Design the cover over a pool robot's pump outlet. Take x forward and y sideways from the pump's upright axis and z from the floor, in mm. Water rises at 17 m³ an hour through a 72 mm bore. The duct's loose flange, 86 across, lies in the shell with its top at z 209 and has to be kept down. The impeller's blades end at z 202 and its screw at z 205.4, and a 12 mm test finger mustn't reach either.

The shell's roof is given. It has bosses for 3.9 mm screws at (-48, 0) with the top at z 214.5, and at (60, ±59) at z 210.5. Two air holes in it, at (-8, ±53), must vent into the outlet. A cable boot 26 across stands at (18, 118). In front, the cover meets the robot's front cover along a seam that curves from (97, 0) back through (57, ±107), with a gap of 0.8 mm along x. A rubber pad plugs into the cover at (53, ±13) and carries about 60 N when the robot lies on its back. It is in full sun; 30,000 a year.

The cover is a visible, sunlit moulding, so it is ASA with a 2.5 mm wall. Its rim is cut to the shell's surface.

A collar hangs from its roof to z 209 and bears on the duct's flange, which holds the duct without screws of its own. In the collar stands the grille: twelve bars 1.8 mm thick, a 50 mm ring and a small ring in the middle. The widest gaps are about 11 mm between bars at the ring and 10.4 mm outside it, so the shaft of a 12 mm finger stops. Its tapered tip goes on: it is a cone of 14° with a 4 mm radius at its end, and grows 10.4 mm thick only some 13 mm from there. Outside the ring it thus sinks about 13 mm below the ring's top at z 215, to just under z 202, and touches the blades. Here the grille as drawn misses the brief, and its ring must grow from 50 to 53 mm. That leaves 8.8 mm outside the ring, and the tip then stops at about z 206 on either side of it, 4 mm above the blades. In the middle the bars' ends leave only 8.2 mm, and the tip stops about 5 mm above the screw. The bars start at z 209, 3.6 mm above the impeller's screw, and are 7 mm deep for stiffness.

The three screws sit in 9 mm wells, with their heads below the surface. Two 4 mm notches through the collar let the shell's trapped air join the outlet. A round notch in the rim, about 31 mm across, clears the cable boot. The pad's pegs go through two 4.1 mm holes. All openings draw straight up or down, so the mould needs no slides.

The model, in FreeCAD:

```python
"""Outlet cover."""

import math
import FreeCAD as App
import Part
from FreeCAD import Vector

DRAFT = 1  # degrees, moulded walls
SHUT_OFF = 3  # degrees, openings at which one half of a mould shuts on the other
ROOT_R = 1
CLEAR = 4.4
WELL = 9
SEAM = 0.4  # how far each of the two covers keeps from their seam, along x
HALF_WIDTH = 200
SHELL_NET = [
    [(-216, 65, 20), (-216, 125, 20), (-216, 170, 20), (-216, 187, 20), (-215, 196, 20), (-210, 200, 20)],
    [(-215, 65, 60), (-215, 125, 60), (-215, 170, 60), (-215, 186, 60), (-214, 195, 60), (-209, 199, 60)],
    [(-210, 65, 93), (-208, 125, 93), (-210, 166, 95), (-211, 183, 97), (-211, 192, 97), (-207, 198, 96)],
    [(-190, 65, 133), (-180, 122, 130), (-166, 150, 128), (-165, 168, 124), (-165, 178, 123), (-164, 197, 123)],
    [(-148, 65, 171), (-142, 125, 166), (-130, 160, 164), (-123, 174, 148), (-121, 177, 139), (-120, 197, 139)],
    [(-82, 65, 205), (-78, 125, 204), (-71, 166, 195), (-68, 181, 168), (-66, 184, 152), (-65, 196, 151)],
    [(-11, 65, 217), (-9, 125, 214), (-7, 166, 206), (-5, 185, 186), (-4, 193, 166), (-3, 197, 152)],
    [(59, 65, 208), (58, 125, 205), (57, 167, 199), (55, 187, 184), (51, 194, 165), (49, 197, 151)],
    [(120, 65, 182), (119, 125, 180), (118, 169, 177), (115, 188, 168), (109, 195, 153), (104, 197, 141)],
    [(172, 65, 142), (172, 125, 142), (172, 172, 141), (171, 189, 138), (166, 196, 130), (161, 198, 122)],
    [(213, 65, 103), (213, 125, 103), (213, 172, 103), (213, 188, 103), (212, 196, 101), (207, 198, 97)],
    [(215, 65, 62), (215, 125, 62), (215, 172, 62), (215, 187, 62), (214, 196, 62), (209, 199, 61)],
    [(216, 65, 20), (216, 125, 20), (216, 172, 20), (216, 187, 20), (215, 196, 20), (210, 200, 20)],
]
FLANK_STEPS = [(0.95, 0.9), (0.85, 0.7), (0.7, 0.35)]  # the flat flank below each row, as shares of its x and its height
AIR_NOTCH_ANGLE = 105
CABLE_AT = (18, 118)
BOOT_HOLE = 20
COVER_WALL = 2.5
HOOD_NET = [
    [(-90, 30, 180), (-86, 60, 180), (-74, 84, 180), (-58, 102, 180), (-40, 116, 180)],
    [(-78, 28, 205), (-74, 55, 205), (-64, 76, 204), (-50, 96, 199), (-34, 116, 184)],
    [(-63, 25, 223), (-59, 48, 223), (-51, 66, 222), (-40, 89, 209), (-26, 118, 186)],
    [(-45, 28, 225), (-42, 58, 224), (-36, 73, 224), (-27, 95, 211), (-15, 121, 188)],
    [(10, 35, 227), (10, 68, 226), (10, 79, 226), (10, 100, 213), (10, 124, 190)],
    [(75, 35, 222), (75, 72, 221), (75, 85, 220), (72, 103, 204), (66, 126, 180)],
    [(130, 38, 202), (130, 78, 201), (130, 91, 200), (127, 112, 180), (118, 130, 155)],
    [(178, 40, 178), (178, 82, 177), (177, 96, 176), (174, 118, 150), (160, 133, 122)],
    [(193, 40, 171), (193, 84, 170), (192, 98, 168), (189, 120, 140), (178, 134, 105)],
    [(195, 40, 152), (195, 86, 152), (195, 102, 149), (195, 122, 125), (186, 134, 96)],
    [(199, 42, 88), (199, 88, 88), (199, 112, 88), (198, 130, 88), (190, 135, 88)],
]
HOOD_SEAM = [(24, 140), (57, 107), (77, 82), (92, 45), (97, 0)]  # half of the seam between the two covers
OUTLET_D, OUTLET_FOOT = 72, 209
GRILLE_Z, GRILLE_HEIGHT, GRILLE_BARS, GRILLE_RING, GRILLE_BAR = 210, 6, 12, 50, 1.8
OUTLET_SCREWS = [(-48, 0, 214.5), (60, 59, 210.5), (60, -59, 210.5)]  # top of each boss of the shell
TOP_BUMPER_PEGS = [(53, 13), (53, -13)]
PEG_D = 4
DUCT_FLANGE = 86


def slope(degrees):
    return math.tan(math.radians(degrees))


def cone(d, z0, z1, at=(0, 0), draft=DRAFT):
    """A boss or core pin along z, d across at z0 and narrower toward z1."""
    base, way, height = Vector(at[0], at[1], z0), Vector(0, 0, z1 - z0), abs(z1 - z0)
    if draft:
        return Part.makeCone(d / 2, d / 2 - height * slope(draft), height, base, way)
    return Part.makeCylinder(d / 2, height, base, way)


def rib(a, b, thick, z0, z1, draft=DRAFT):
    """A straight rib or slot with round ends, from a to b."""
    run = (Vector(*b) - Vector(*a)).normalize()
    wires = []
    for z, wide in ((z0, thick), (z1, thick - 2 * abs(z1 - z0) * slope(draft))):
        start, end = Vector(a[0], a[1], z), Vector(b[0], b[1], z)
        out, side = run * (wide / 2), Vector(-run.y, run.x, 0) * (wide / 2)
        wires.append(Part.Wire([
            Part.LineSegment(start - side, end - side).toShape(),
            Part.Arc(end - side, end + out, end + side).toShape(),
            Part.LineSegment(end + side, start + side).toShape(),
            Part.Arc(start + side, start - out, start - side).toShape(),
        ]))
    return Part.makeLoft(wires, True, True)


def roots(part):
    """The edges round all that stands on, or is sunk into, the middle of a face."""
    return [edge for face in part.Faces for wire in face.Wires if not wire.isSame(face.OuterWire) for edge in wire.Edges]


def net_surface(net):
    """The cubic spline surface with the points of a net as its poles."""
    mults, knots = [], []
    for count in (len(net), len(net[0])):
        mults.append([4] + [1] * (count - 4) + [4])
        knots.append([k / (count - 3) for k in range(count - 2)])
    surface = Part.BSplineSurface()
    surface.buildFromPolesMultsKnots([[Vector(*p) for p in row] for row in net],
                                     mults[0], mults[1], knots[0], knots[1], False, False, 3, 3)
    return surface


def spot(surface, u, v, depth=0):
    """The point of a net's surface, or the one that lies depth under it."""
    if not depth:
        return surface.value(u, v)
    return surface.value(u, v) - surface.normal(u, v) * depth


def sculpted(sections):
    """A solid skinned over open sections. Its two ends are plane."""
    surface = Part.BSplineSurface()
    surface.approximate(sections, 3, 3, 2, 0.05, ParamType="ChordLength")
    sheet = surface.toShape()
    middle = sections[len(sections) // 2]
    first, last, left, right = [min(sheet.Edges, key=lambda e: e.distToShape(Part.Vertex(p))[0])
                                for p in (sections[0][len(middle) // 2], sections[-1][len(middle) // 2], middle[0], middle[-1])]
    faces = [sheet, Part.makeRuledSurface(left, right)]
    for end in (first, last):
        chord = Part.makeLine(end.Vertexes[0].Point, end.Vertexes[-1].Point)
        faces.append(Part.Face(Part.Wire([end, chord])))
    shell = Part.makeCompound(faces)
    shell.sewShape()
    return Part.makeSolid(shell)


def both_halves(rows):
    return [[*((x, -y, z) for x, y, z in row[::-1]), (row[0][0], 0, row[0][2]), *row] for row in rows]


def dome(net, depth, sections, points):
    """The solid under a net's surface, less depth all round; its first and last sections lie level."""
    surface = net_surface(net)
    rows = [[spot(surface, i / sections, j / points, depth) for j in range(points + 1)] for i in range(sections + 1)]
    for end in (0, -1):
        rows[end] = [Vector(p.x, p.y, net[end][0][2] - depth) for p in rows[end]]
    return sculpted(rows)


def flank(row):
    (x, _, z), low = row[-1], SHELL_NET[0][0][2]
    return [(x * along, HALF_WIDTH - (z - low) * up * slope(DRAFT), low + (z - low) * up) for along, up in FLANK_STEPS]


SHELL_SURFACE = both_halves([row + flank(row) for row in SHELL_NET])
HOOD_SURFACE = both_halves(HOOD_NET)


def skin(depth=0):
    return dome(SHELL_SURFACE, depth, 36, 56)


def hood(depth=0):
    return dome(HOOD_SURFACE, depth, 36, 36)


def hood_side(way):
    """All that lies in front of the covers' seam (1) or behind it (-1)."""
    seam = [Vector(x + way * SEAM, y, 60) for x, y in HOOD_SEAM + [(x, -y) for x, y in HOOD_SEAM[-2::-1]]]
    curve = Part.BSplineCurve()
    curve.interpolate(seam)
    rest = Part.makePolygon([seam[-1], Vector(seam[-1].x, -200, 60), Vector(way * 300, -200, 60),
                             Vector(way * 300, 200, 60), Vector(seam[0].x, 200, 60), seam[0]])
    return Part.Face(Part.Wire([curve.toShape()] + rest.Edges)).extrude(Vector(0, 0, 220))


def outlet_outside():
    return hood().cut([cone(WELL, z + COVER_WALL, 235, (x, y), -DRAFT) for x, y, z in OUTLET_SCREWS])


def air_notches():
    notch = rib((OUTLET_D / 2 - 1, 0), (OUTLET_D / 2 + 8, 0), 4, OUTLET_FOOT - 1, 230, SHUT_OFF)
    return [notch.rotated(Vector(0, 0, 0), Vector(0, 0, 1), s * AIR_NOTCH_ANGLE) for s in (1, -1)]


def outlet_room():
    inside = hood(COVER_WALL)
    collar = cone(OUTLET_D + 2 * COVER_WALL, OUTLET_FOOT, 235, draft=-DRAFT)
    collar = collar.rotated(Vector(0, 0, 0), Vector(0, 0, 1), AIR_NOTCH_ANGLE)
    room = inside.cut([collar] + [cone(WELL + 4.4, z, 235, (x, y), -DRAFT) for x, y, z in OUTLET_SCREWS])
    return room.makeFillet(ROOT_R, roots(room)).fuse([notch.common(inside) for notch in air_notches()])


def outlet_below():
    """The shell's top, let down under the outlet's collar, and the notch for the cable boot."""
    return skin().cut(cone(DUCT_FLANGE, OUTLET_FOOT - 3, 235, draft=-3)).fuse(cone(BOOT_HOLE + 13, 195, 225, CABLE_AT, SHUT_OFF))


def outlet_holes():
    top = GRILLE_Z + GRILLE_HEIGHT
    water = cone(OUTLET_D, OUTLET_FOOT - 1, 235, draft=-DRAFT)
    bar = rib((5, 0), (OUTLET_D / 2 + 1, 0), GRILLE_BAR, OUTLET_FOOT - 1, top)
    water = water.cut([bar.rotated(Vector(0, 0, 0), Vector(0, 0, 1), i * 360 / GRILLE_BARS) for i in range(GRILLE_BARS)])
    water = water.cut(cone(GRILLE_RING + GRILLE_BAR, OUTLET_FOOT - 1, top - 1)
                      .cut(cone(GRILLE_RING - GRILLE_BAR, OUTLET_FOOT - 1, top, draft=-DRAFT)))
    water = water.cut(cone(15, OUTLET_FOOT - 1, top + 0.5).cut(cone(10.5, OUTLET_FOOT - 1, top + 1, draft=-DRAFT)))
    return [water.removeSplitter(), *(cone(CLEAR, z - 1, z + 4, (x, y), 0) for x, y, z in OUTLET_SCREWS),
            *(cone(PEG_D + 0.1, 217, 228, p, 0) for p in TOP_BUMPER_PEGS)]


cover = outlet_outside()
cover = cover.cut(outlet_below())
cover = cover.cut(outlet_room())
cover = cover.common(hood_side(-1))
cover = cover.cut(outlet_holes())

result = cover.removeSplitter()
Part.show(result)
```
